A robot's round base is hidden by a sheet cover in two halves, 390 mm in outside diameter and 2 mm thick, and each half needs something at its lower edge that holds it down on the foot. The foot is a 420 mm square with a flat top; for each half it has three M5 threads on a 406 mm circle, at -45°, 0° and 45° from the half's middle. Over the rear half's middle thread hangs the base's connector plate: its lower edge is 10 mm above the foot's top, and its outer face 202 mm from the base's axis. The cover carries only its own weight and knocks, is painted, and should come off with an ordinary key from outside; 600 of these parts are needed a year.

The threads lie outside the cover, so the part is a flat half ring on which the cover stands and to which it is welded. I cut it by laser from 2 mm DC01, the cover's own thickness, so that both edges take the same weld heat. It needs no bending.

The outside diameter is 419 mm, which keeps it within the 420 mm foot and leaves 3.75 mm of sheet outside each 5.5 mm hole. Inward it reaches 4 mm past the cover's inner face, so the cover's edge stands fully on metal. An M5 button head, 9.5 mm across, sits about 3 mm clear of the cover's wall. The rear half's middle screw could not be taken out from outside, though: its head reaches in to 198.25 mm from the axis, under the connector plate, and a screw 10 mm long has 10 - 2 - 2.75 = 5.25 mm to rise where it needs 8 to leave its thread. So I leave that one out: its hole and its thread stay empty, and a robot takes five of these screws, three in front and two at the rear. The two at -45° and 45° are enough for a cover that carries only its own weight and knocks, and the ring stays the same for both halves. Each end stops 0.15° short of the half circle, so two halves meet without binding.

The model, in FreeCAD:

```python
"""Drum ring."""

import math
import FreeCAD as App
import Part
from FreeCAD import Vector

CLEARANCE = {3: 3.4, 4: 4.5, 5: 5.5, 6: 6.6, 8: 9, 10: 11, 12: 13.5}  # ISO 273, medium
DRUM_D = 390
SHEET = 2
SEAM = 0.15
RING_D, RING_PCD, RING_SCREW_ANGLES = 419, 406, (-45, 0, 45)


def polar(r, angle, centre=(0, 0)):
    return centre[0] + r * math.cos(math.radians(angle)), centre[1] + r * math.sin(math.radians(angle))


def at_z(points, z):
    return [Vector(x, y, z) for x, y in points]


def disc(d, z0, z1, at=((0, 0),)):
    return [Part.makeCylinder(d / 2, z1 - z0, p) for p in at_z(at, z0)]


def sector(r0, r1, a0, a1, z0, z1):
    inner, outer = polar(r0, a0), polar(r1, a0)
    points = [Vector(*inner, z0), Vector(*inner, z1), Vector(*outer, z1), Vector(*outer, z0)]
    wall = Part.Face(Part.makePolygon(points + points[:1]))
    return wall.revolve(Vector(0, 0, 0), Vector(0, 0, 1), a1 - a0)


RING_SCREWS = [polar(RING_PCD / 2, a + side) for side in (0, 180) for a in RING_SCREW_ANGLES]  # the foot's threads; the second, under the connector plate, takes no screw

ring = sector(DRUM_D / 2 - SHEET - 4, RING_D / 2, SEAM - 90, 90 - SEAM, 0, SHEET)
ring = ring.cut(disc(CLEARANCE[5], 0, SHEET, RING_SCREWS[:3]))

result = ring
Part.show(result)
```
